Patients in a gait trainer lean on forearm rests at the ends of two long curved steel arms. Each arm needs a straight tie above it, from its root flange to a lug near the rest.

- Datum: the front face of the root flange, an upright steel plate. The tie's axis starts there over an 8 mm vent hole.
- The lug's near face is parallel to the flange, 436 mm further forward. The axis meets it 223 mm further outboard, at the same height.
- The lug is about 28 mm wide there and ends 12 mm above the axis.
- Leaning with 400 N on the rest pulls the tie with at most 5.5 kN.
- Flange, lug and arm are mild steel. Indoor use.
- 300 a year, the same for left and right.

The pull runs along the axis, so a plain straight tube does the job. Its length is √(436² + 223²) = 490 mm on the axis. Both end faces are parallel and the axis crosses them at 27.1 degrees from square, so two saw cuts at the same angle finish the piece, and it fits either side.

The lug sets the diameter. An 18 mm tube cut at that angle is 18 / cos 27.1 = 20.2 mm wide, which leaves almost 4 mm each side for the weld. With a 1.5 mm wall the section is 78 mm², so 5.5 kN gives 71 MPa against a yield of 235.

S235 welds to flange and lug without special care. The 15 mm bore lies over the vent hole, so the tube can breathe during welding and coating.

CAD program (CadQuery, mm):

```python
"""Stay."""

import math
import cadquery as cq

TUBE = 60
FRAME_Y = 220  # plane of uprights, beams and mast
ARM_X = 145
ARM_FLANGE = (70, 120, 6)
STAY_D = 18
STAY_WALL = 1.5
STAY_LUG_Y = -300
REST_X = 368
BLOCK_H = 28
PAD_T = 8
CARRIAGE_T = 12
MAST_FRONT = FRAME_Y - TUBE / 2
CARRIAGE_Y = MAST_FRONT - PAD_T - BLOCK_H
CARRIAGE_FRONT = CARRIAGE_Y - CARRIAGE_T
ARM_Y = CARRIAGE_FRONT - ARM_FLANGE[2]


def tan(angle):
    return math.tan(math.radians(angle))


STAY_END = (REST_X, STAY_LUG_Y)
STAY_SPLAY = math.degrees(math.atan2(STAY_END[0] - ARM_X, ARM_Y - STAY_END[1]))
STAY_CUT = (math.dist(STAY_END, (ARM_X, ARM_Y)), STAY_SPLAY, STAY_SPLAY)


def pipe(diameter, wall, length, start, end):
    """A length of pipe along x, with both ends sawn at an angle."""
    w = diameter / 2 + 1
    sawn = (
        cq.Workplane("XY")
        .polyline([(-w * tan(start), -w), (length - w * tan(end), -w), (length + w * tan(end), w), (w * tan(start), w)])
        .close()
        .extrude(diameter, both=True)
    )
    return (
        cq.Workplane("YZ")
        .workplane(offset=-TUBE)
        .circle(diameter / 2)
        .circle(diameter / 2 - wall)
        .extrude(length + 2 * TUBE)
        .intersect(sawn)
    )


stay = pipe(STAY_D, STAY_WALL, *STAY_CUT)

result = stay
```
